Background: a small electronics box is worn on the upper arm, under a sleeve. It needs a top that also holds the circuit board down.

Requirements, measured from the centre of the box's rim, z outward:
- Box outline 29 × 42 mm with 3.3 mm corner radii.
- The board's top lies 3.6 mm below the rim, and its parts come within 0.3 mm of the rim.
- Two 2.2 × 13 mm tapping screws at (10, −16.5) and (−10, 16.5) go through the board into posts that start 4.6 mm below the rim. The heads are 4.2 mm across.
- A lamp on the board at (3.5, −16.5) must be seen.
- Cloth slides over the top all day and must not catch on its edges.
- The total height above the rim, without screw heads, may be 2 mm.
- Service opens it now and then.
- 100 a year.

This is a flat plate with two posts. At 100 a year it is printed in PA12 together with other small nylon pieces, without a tool.

The plate covers the box's outline exactly and is 1.4 mm thick. It stays flat underneath, because the board's parts leave only 0.3 mm. The upper edge is rounded by 0.9 mm so that cloth slides over it.

Two posts, 4.6 mm across and 3.6 mm long, reach down to the board round the screws. Each screw then clamps lid, board and box in one stack; without the posts it would bend the plate and leave the board loose. The holes are 2.4 mm, so the 2.2 mm screws pass freely. After 1.4 + 3.6 + 1 = 6 mm, 7 mm of screw is left to bite in the box.

A 1.5 mm hole over the lamp shows its light and lets in little dirt.

The part in CadQuery (millimetres):

```python
"""Cuff lid. The centre of the box's rim lies at (0, 0, 12.2), z outward."""

import cadquery as cq

BOARD_THICK = 1
BOX = (29, 42, 12.2)
CUFF_BOARD_Z = 7.6
CUFF_BOARD_HOLES = ((10, -16.5), (-10, 16.5))
LAMP_AT = (3.5, -16.5)
LID_THICK = 1.4

lid = (
    cq.Workplane("XY", origin=(0, 0, BOX[2]))
    .rect(BOX[0], BOX[1])
    .extrude(LID_THICK)
    .edges("|Z")
    .fillet(3.3)
    .faces(">Z")
    .edges()
    .fillet(0.9)
)

posts = (
    cq.Workplane("XY", origin=(0, 0, CUFF_BOARD_Z + BOARD_THICK))
    .pushPoints(CUFF_BOARD_HOLES)
    .circle(4.6 / 2)
    .extrude(BOX[2] - CUFF_BOARD_Z - BOARD_THICK)
)

result = (
    lid.union(posts)
    .copyWorkplane(cq.Workplane("XY", origin=(0, 0, BOX[2] + LID_THICK)))
    .pushPoints(CUFF_BOARD_HOLES)
    .hole(2.4)
    .copyWorkplane(cq.Workplane("XY", origin=(0, 0, BOX[2] + LID_THICK)))
    .pushPoints([LAMP_AT])
    .hole(1.5)
)
```
